- Fixed axle for the idler pulley of a toothed belt, which drives the squeegee carriage of a screen printer. 300 a year, one per machine.
- Datum: the front face of the slide that carries it, a 6 mm mild steel plate with a reamed 16 mm hole. The plate's back slides on the beam, so nothing may stand out there. The axle never has to come off the plate.
- Two ball bearings, 12 x 28 x 8 mm, sit in the pulley. Their outermost faces lie 2 and 32 mm in front of the datum. Only their inner rings, up to 17 mm in diameter, may be touched.
- A standard 1 mm circlip for a 12 mm shaft keeps the front bearing on.
- Belt pull: the drive's peak of 600 N in both runs, 1200 N in all, 17 mm in front of the datum.
- The carriage passes 37 mm in front of the datum.
- Indoors, dry.

This is a short cantilever that must stay square to its plate. I turn it from S355 bar and weld it in. Free-cutting steel would turn more easily, but its sulphur and lead make welds crack.

A 15.95 mm spigot enters the plate, and a 22 mm flange seats on the front face to set depth and squareness. The spigot stops 0.5 mm short of the plate's back and has a 2 mm chamfer, so the weld lies in a recess and the back stays flat.

A 16 mm shoulder meets the rear bearing's inner ring and clears the outer one. The seat is 11.99 mm, an easy sliding fit. That is enough because the inner rings stand still under a steady pull.

Bending is worst where the seat meets the shoulder: 1200 N x 15 mm / 169 mm³ = 106 MPa, against a yield of 345 for bar over 16 mm.

The circlip groove is 11.5 mm in diameter and 1.1 mm wide. The tip ends 35.5 mm from the plate, 1.5 mm clear of the carriage. Blackening after welding hardly changes the seat's size.

The part in FreeCAD (millimetres):

```python
"""Idler pin. z runs along the axis toward the carriage, from the middle of the pulley; the datum, the plate's front face, is at z = -17."""

import FreeCAD as App
import Part
from FreeCAD import Vector

BEAM_WEB = 65
BELT_Y = 42
PULLEY_W = 30
IDLER_BEARING, IDLER_CIRCLIP, IDLER_SPIGOT = (12, 28, 8), (11.5, 1, 3.3, 1.8), 16  # 6001
IDLER_SLIDE_T = 6


def across(size):
    return -size / 2, size / 2


def turned(*corners):
    """A body of revolution about z, through corners (diameter, z)."""
    points = [Vector(d / 2, 0, z) for d, z in corners]
    profile = Part.Face(Part.makePolygon(points + points[:1]))
    return profile.revolve(Vector(0, 0, 0), Vector(0, 0, 1), 360)


(low, high), seat, spigot, back = across(PULLEY_W), IDLER_BEARING[0] - 0.01, IDLER_SPIGOT - 0.05, BELT_Y - BEAM_WEB + 0.5
face, (groove, t, *_) = BELT_Y - BEAM_WEB + IDLER_SLIDE_T, IDLER_CIRCLIP
root = [(0, back), (spigot - 4, back), (spigot, back + 2), (spigot, face), (22, face), (22, low - 1), (16, low - 1), (16, low)]  # welded from behind
pin = turned(*root, (seat, low), (seat, high), (groove, high), (groove, high + t + 0.1), (seat, high + t + 0.1), (seat, high + 3), (seat - 1, high + 3.5), (0, high + 3.5))

result = pin
Part.show(result)
```
